- Closes the top front edge of a laboratory freezer's shell, and gives the door gasket's upper magnet something to hold.
- Datum: cabinet front face, centre plane, underside of the roof sheet.
- Side panels' front flanges end at ±343.5 mm.
- Magnet strip: 10 mm wide, centred 16 mm below the roof, pulling 9 N/m x 0.69 m = 6 N.
- The roof sheet has notches reaching 20 mm back from the front. Liquid foam must not escape there.
- The plastic liner's rim lies behind the rail and ends 18 mm below the roof. The taped seam needs an 8 mm lap.
- Two 12 mm dimples on the liner, centred 32.3 mm below the roof, locate under the rail with 0.3 mm of play.
- A warm 4 mm tube runs 12 mm below the roof and must touch the rail's back.
- Visible when the door is open, in a 30 °C room. 3,000 a year.

The magnet needs steel in front of it, so the rail is a folded strip of 0.6 mm DC01, powder coated because it shows. Thin sheet also passes the tube's heat straight to the gasket's seat.

The front face is 26 mm high. That puts its lower edge 0.3 mm above the liner's dimples, so the rail sets the liner's height, and it gives the liner's rim its 8 mm lap. The magnet lies 11 to 21 mm below the roof, so it has 5 mm of steel to spare below and stays clear of the bend above.

The top flange reaches 32 mm back. Behind the roof's 20 mm notches that still leaves 12 mm of lap under the sheet, so the foam stays in along the rail's length. A flange no longer than the front face would let foam out past its ends: the notch at the upper hinge runs on to the side panel and would leave a corner of 30 x 19 mm open, and the corner opposite would be open by 30 x 11 mm. So a tab at each end carries the flange on behind the side panel's flange, to 0.3 mm from the panel, and makes it 745.2 mm long. Tape is laid on the tabs before the side panels go on, with its edge turned up against them. It closes the narrow joint that is left, and the 1 mm reliefs beside the bend.

The front face is 686.4 mm long, which leaves 0.3 mm to each side panel's flange. It is then flush with them, and the gasket crosses no step. There are no holes, as tape and foam hold the rail.

The part in OpenSCAD (millimetres):

```openscad
// Top rail. x runs from the centre plane, y back from the cabinet's front face, z up from the floor;
// the underside of the roof sheet is at z = 1728.

$fn = 96;

HALF = 373.5;
ROOF = 1729;
SKIN = 0.6;
SKIN_R = 1.5;
FLANGE = 30;
ROOF_T = 1;
INNER = HALF - FLANGE - 0.3;  // sheets that lie between the side panels' flanges
RAIL_HIGH = 1702;
RAIL_DEPTH = 32;
PLAY = 0.3;  // between the tabs and the side panels

function arc(c, r, from, to, n = $fn / 4) =
    [for (i = [0:n]) let (a = from + (to - from) * i / n) c + r * [cos(a), sin(a)]];

// Sheet folded down along its front edge, with inside radius r; x is depth, y is height.
module folded(depth, low, top, t, r = SKIN_R) {
    c = [t + r, top - t - r];
    polygon(concat(
        [[0, low]],
        arc(c, r + t, 180, 90),
        [[depth, top], [depth, top - t]],
        arc(c, r, 90, 180),
        [[t, low]]
    ));
}

// Tab that carries the top flange on behind a side panel's flange, in plan.
// A relief parts it from the bend, and its cut corner clears the panel's bend.
module tab(start, end, front, depth, relief = [1, 3], corner = 2) {
    polygon([
        [start - 5, relief[1]], [start + relief[0], relief[1]], [start + relief[0], front],
        [end - corner, front], [end, front + corner], [end, depth], [start - 5, depth]
    ]);
}

for (side = [0, 1])
    mirror([side, 0, 0])
        translate([0, 0, ROOF - ROOF_T - SKIN])
            linear_extrude(height = SKIN)
                tab(INNER, HALF - SKIN - PLAY, SKIN + PLAY, RAIL_DEPTH);

translate([-INNER, 0, 0])
    rotate([90, 0, 90])
        linear_extrude(height = 2 * INNER)
            folded(RAIL_DEPTH, RAIL_HIGH, ROOF - ROOF_T, SKIN);
```
